- Closes the back of an oven's door and holds the hot inner pan, while staying cool itself.
- Datum: the pan's centre (x right seen from the front, z up).
- Pan: stainless tray, 520 × 530 mm, up to 300 °C. It must grow freely from its centre. Four 5.5 mm shoulder screws hold it at x = ±286, z = ±200, by cleats that reach out from it under this part.
- Door shell: outside x from −330 to 332; inner faces of its top and bottom at z = 376.5 and −338. Flat returns, 20 mm wide, along both sides have M4 threads at x = −318 and 320, z = −311, −91, 129 and 349.
- An insulating board, 620 mm wide, fills the shell to 2 mm below this part. It ends 3 mm short of the shell's top and bottom.
- A strike with a 16 mm head enters the door at (−296, 5).
- It comes off for work on the latch.
- 1,500 a year.

If the pan were fixed tight, it would bow the door as it heated, and it would pass its heat straight into the outer shell. So this part is a frame round it, with a gap. It is 1 mm DC01 steel, laser cut, folded and powder coated.

The opening is 524 × 534 mm, 2 mm clear of the pan all round. At 300 °C the pan's upper and lower edges each move out 265 × 17×10⁻⁶ × 275 = 1.2 mm, so the gap never closes. The shoulder screws stand 349 mm from the centre and move 1.6 mm. Their slots, 11 × 5.8 mm, point at the centre and allow 2.75 mm.

The frame is 654 mm wide, 4 mm inside the door's edges. At top and bottom, 10 mm folds go inside the shell with 0.4 mm of play. They place the frame and stiffen its upper and lower edges. Eight screws hold it to the returns. The strike has a 24 mm hole, at least 2 mm clear of its head.

The model, in CadQuery:

```python
"""Door back. The origin is on the floor, under the front left corner of the oven's cabinet, with y to the back; the pan's centre is at x = 478, z = 366."""

import math

import cadquery as cq

T = 1
BEND = 2
WIDTH = 810
HEIGHT = 720
FOOT = 26
TOP = FOOT + HEIGHT
AXIS_X, AXIS_Z = 478, 366  # the pan's centre
COLUMN_W = 145
FRONT_Y = -67
DOOR_LEFT, DOOR_LOW, DOOR_HIGH, DOOR_T = COLUMN_W + 3, FOOT + 1, TOP - 2.5, 49
DOOR_W, DOOR_H = WIDTH - DOOR_LEFT, DOOR_HIGH - DOOR_LOW
DOOR_X, DOOR_Z, DOOR_BACK = DOOR_LEFT + DOOR_W / 2, DOOR_LOW + DOOR_H / 2, FRONT_Y + DOOR_T
HANDLE_X = 174
HANDLE_Z = 403
STRIKE_AT = (8, -32)
STRIKE_HOLE = 23
DOOR_RETURN = 20
PAN_GAP = 2
CHAMBER_W = 520
CHAMBER_H = 530
SLIDE_SLOT = (11, 5.8)
CLEAT_REACH = 26
CLEAT_SPAN = 400
PM = (-1, 1)


def upright(x, z):
    """An upright workplane on the sheet, facing the front."""
    return cq.Workplane("XZ", origin=(x, DOOR_BACK, z))


x, y, z, run = DOOR_W / 2 - 4, DOOR_BACK + T, DOOR_H / 2 - T - 0.4, DOOR_W / 2 - (DOOR_RETURN + 1)
flange = 10

# sheet with a flange bent to the front at top and bottom
back = (
    cq.Workplane("XY", origin=(DOOR_X, y - flange / 2, DOOR_Z))
    .box(2 * run, flange, 2 * z)
    .edges("|X and >Y")
    .fillet(2 * T)
    .faces("<X or >X or <Y")
    .shell(-T)
)
sheet = upright(DOOR_X, DOOR_Z).rect(2 * x, 2 * (z - BEND)).extrude(-T)
back = back.union(sheet)

# window for the pan
opening = cq.Sketch().rect(CHAMBER_W + 2 * PAN_GAP, CHAMBER_H + 2 * PAN_GAP).vertices().fillet(1)
back = back.cut(upright(AXIS_X, AXIS_Z).placeSketch(opening).extrude(2 * T, both=True))

# door screws
back = back.cut(
    upright(DOOR_X, DOOR_Z).rarray(DOOR_W - 24, 220, 2, 4).circle(4.5 / 2).extrude(2 * T, both=True)
)

# slots that point away from the middle of the pan, so that what is screwed to them can grow
for i in PM:
    for j in PM:
        u, v = i * (CHAMBER_W / 2 + CLEAT_REACH), j * CLEAT_SPAN / 2
        slot = (
            upright(AXIS_X + u, AXIS_Z + v)
            .slot2D(*SLIDE_SLOT, angle=math.degrees(math.atan2(v, u)))
            .extrude(2 * T, both=True)
        )
        back = back.cut(slot)

# strike
back = back.cut(
    upright(HANDLE_X + STRIKE_AT[0] - 2, HANDLE_Z + STRIKE_AT[1])
    .circle((STRIKE_HOLE + 1) / 2)
    .extrude(2 * T, both=True)
)

result = back
```
